- Carries two motors, one above and one below its end, on a heavy-lift drone. One shape must serve all four corners.
- Datum: u runs outward from the aircraft's centre; the underside is z = 0.
- Two plates 8 mm apart grip the root out to u = 109. Bolts: 4 mm ground shanks at u = 51 and 91, M4 at 101.
- A 6 mm spacer stands between the plates at u = 31. The arm must slide off it outward, with the plates in place.
- Motor axis at u = 348. Upper motor: 42 mm base, four M4 threads on a 30 mm circle, screwed from below. Lower motor's mount: four M3 bolts at ±28 along and ±20 across, with 6 mm spacers.
- The lower motor's three 3.5 mm leads cross from top to underside inboard of the motors. A plastic liner keeps them off the cut edges: it takes 1.3 mm a side of their opening, and its lip reaches 1.5 mm round it on the underside.
- Load: 110 N upward at the motor axis, and some twist.
- Lightness matters. 2,000 a year.

Bending governs: 110 N over 235 mm is 25.9 N·m where the long pocket begins. I mill 8 mm 7075-T6 plate, 22 mm wide, and pocket it from below under a 1.5 mm skin. Side rails thin from 5.5 to 2.5 mm as the moment falls. The worst section has 188 MPa, against about 500. Four slanted 1.5 mm ribs stiffen the open channel against twist.

The root is a 6.2 mm fork that slides over the spacer. A 0.5 mm ramp under its first 20 mm leads it between the plates. The two inner bolt holes are reamed to 4 mm, with lead-ins, so that the ground shanks can carry shear.

The end widens to 53 mm for the M3 bolts. Under the upper motor a 4.5 mm deep pocket takes the screw heads and leaves a 3.5 mm floor. A 22.5 × 15 mm slot at u = 295 passes the leads side by side. Pocket corners of 3.2 mm or more suit a 6 mm cutter.

The part in FreeCAD (millimetres):

```python
"""Arm."""

import math
import FreeCAD as App
import Part
from FreeCAD import Vector

SIDES = (1, -1)
M3_HOLE = 3.2
M4_HOLE = 4.2
LEAD_IN = 0.3
ARM_T = 8
ARM_R = 348
ARM_W = 22
ROOT_START = 22
ROOT_CORNER = 4
ROOT_RAMP = (20, 0.5)  # length, rise: leads the root in between the plates, and leaves the clamping there to the spacer
FORK_W, FORK_MOUTH = 6.2, 1  # slides onto a root spacer, which guides and stops it
U_STACK, U_BOLTS, U_POST = 31, (51, 91), 101
FITTED_D = 4
FLARE_START = 285
PAD_EDGE = [(-31, 26.5), (-19, 26.5), (-12, 24), (12, 24), (19, 26.5), (35, 26.5), (35, 13), (30, 7)]  # about the motor's axis
PAD_R = 5
MOUNT_PITCH = (56, 40)
PAD_BORE = 12  # room for the shaft's end screw
ARM_SKIN, POCKET_R = 1.5, 3.2
BEAM, RAILS, BAYS, RIB_W, RIB_ANGLE = (113, 280), (5.5, 2.5), 5, 1.5, 45  # the rails thin out toward the tip; slanted ribs take the twist
ROOT_POCKET, FLARE_POCKET = (71, 28, 13), (314, 10, 32)  # middle, length, width
SEAT_POCKET, SEAT_FLOOR = (54, 42, 12), 3.5  # under the upper motor; its screws' heads lie in it
LEAD_SLOT_U, LEAD_SLOT = 295, (22.5, 15, 4.5)  # the lower motor's leads dive through it
MOTOR_PCD = 30  # four M4 on a 30 mm circle


def polar(r, angle):
    return r * math.cos(math.radians(angle)), r * math.sin(math.radians(angle))


def both_edges(half):
    """An outline from its +y half."""
    return [Vector(x, -y, 0) for x, y in half] + [Vector(x, y, 0) for x, y in half[::-1]]


MOTOR_HOLES = [polar(MOTOR_PCD / 2, 45 + 90 * k) for k in range(4)]
MOUNT_HOLES = [(a * MOUNT_PITCH[0] / 2, b * MOUNT_PITCH[1] / 2) for a in SIDES for b in SIDES]


def round_corners(prism, r, u_min=0):
    """Rounds the upright edges that lie beyond u_min."""
    corners = [e for e in prism.Edges if e.BoundBox.ZLength > 1 and e.CenterOfMass.x > u_min]
    return prism.makeFillet(r, corners)


def rounded_box(u, length, width, r, height):
    return round_corners(Part.makeBox(length, width, height, Vector(u - length / 2, -width / 2, 0)), r)


def holes(spots, d):
    return [Part.makeCylinder(d / 2, ARM_T, Vector(x, y, 0)) for x, y in spots]


def motor_pad_holes():
    pad = holes([(0, 0)], PAD_BORE) + holes(MOTOR_HOLES, M4_HOLE) + holes(MOUNT_HOLES, M3_HOLE)
    return [hole.translated(Vector(ARM_R, 0, 0)) for hole in pad]


def arm_outline():
    """One shape for all four corners. Its root is forked: with its three bolts out, an arm slides off the root spacer and the plates stay in place."""
    fork = [(U_STACK, FORK_W / 2), (ROOT_START + 2 * FORK_MOUTH, FORK_W / 2), (ROOT_START, FORK_W / 2 + FORK_MOUTH)]
    root = [(ROOT_START, ARM_W / 2 - ROOT_CORNER), (ROOT_START + 3 * ROOT_CORNER, ARM_W / 2)]
    points = both_edges([*fork, *root, (FLARE_START, ARM_W / 2), *[(ARM_R + u, v) for u, v in PAD_EDGE]])
    fork_end = Part.Arc(points[-1], Vector(U_STACK + FORK_W / 2, 0, 0), points[0]).toShape()
    outline = Part.Face(Part.Wire(Part.makePolygon(points).Edges + [fork_end]))
    return round_corners(outline.extrude(Vector(0, 0, ARM_T)), PAD_R, U_STACK + 1)


def arm_pockets():
    depth = ARM_T - ARM_SKIN
    points = both_edges([(u, ARM_W / 2 - rail) for u, rail in zip(BEAM, RAILS)])
    beam = Part.Face(Part.makePolygon(points + points[:1])).extrude(Vector(0, 0, depth))
    ribs = []
    for k in range(1, BAYS):
        rib = Part.makeBox(RIB_W, 2 * ARM_W, depth, Vector(-RIB_W / 2, -ARM_W, 0))
        rib.rotate(Vector(0, 0, 0), Vector(0, 0, 1), RIB_ANGLE * (-1) ** k)
        rib.translate(Vector(BEAM[0] + k * (BEAM[1] - BEAM[0]) / BAYS, 0, 0))
        ribs.append(rib)
    pockets = [round_corners(bay, POCKET_R) for bay in beam.cut(ribs).Solids]
    for u, length, width in (ROOT_POCKET, FLARE_POCKET):
        pockets.append(rounded_box(u, length, width, POCKET_R, depth))
    return pockets


def arm_blank():
    lead_slot = rounded_box(LEAD_SLOT_U, *LEAD_SLOT, ARM_T)
    return arm_outline().cut(holes([(U_POST, 0)], M4_HOLE) + [lead_slot] + motor_pad_holes())


arm = arm_blank()
arm = arm.cut(arm_pockets())
arm = arm.cut(rounded_box(ARM_R, *SEAT_POCKET, ARM_T - SEAT_FLOOR))

ramp = Part.Face(Part.makePolygon([
    Vector(ROOT_START, -ARM_W, 0),
    Vector(ROOT_START + ROOT_RAMP[0], -ARM_W, 0),
    Vector(ROOT_START, -ARM_W, ROOT_RAMP[1]),
    Vector(ROOT_START, -ARM_W, 0),
])).extrude(Vector(0, 2 * ARM_W, 0))
arm = arm.cut(ramp)

arm = arm.cut(holes([(u, 0) for u in U_BOLTS], FITTED_D))
for u in U_BOLTS:
    arm = arm.cut(Part.makeCone(FITTED_D / 2, FITTED_D / 2 + LEAD_IN, LEAD_IN, Vector(u, 0, ARM_T - LEAD_IN)))

result = arm.removeSplitter()
Part.show(result)
```
